Every robot arm we ship needs a plate for its ratings, on the side of its painted iron foot.

Requirements:
- It lies in a flat recess of 101 × 85 mm with 8.5 mm corner radii. The recess is 1.4 mm deep at its shallowest edge.
- It must not stand out of the recess, where passing trolleys would catch it.
- The wall behind closes off wiring and should stay whole.
- It has to bear oil mist and wiping.
- Yearly need: 300.

The recess sets the limits and the wall rules out holes, so the plate is a plain rectangle to be glued in.

It measures 96 × 80 mm, which leaves 2.5 mm on each side for placing it by hand. Its 3 mm corners clear the recess's larger radii. At 0.91 mm thick it stays about half a millimetre below the shallowest edge, less the glue.

Aluminium 5052-H32 doesn't rust where the paint is scratched. The plate is laser cut and painted; a stamping tool would not pay for 300 simple blanks. Before it is glued in, the arm's ratings are laser engraved through the paint to the bare aluminium, because oil and wiping could take off plain ink.

The part in CadQuery (millimetres):

```python
"""Rating plate."""

import cadquery as cq

RATING_SIZE = (96, 80)
RATING_T = 0.91

# The ratings are laser engraved through the paint only, so they are not drawn
result = (
    cq.Workplane("XY")
    .box(*RATING_SIZE, RATING_T, centered=(True, True, False))
    .edges("|Z")
    .fillet(3)
)
```
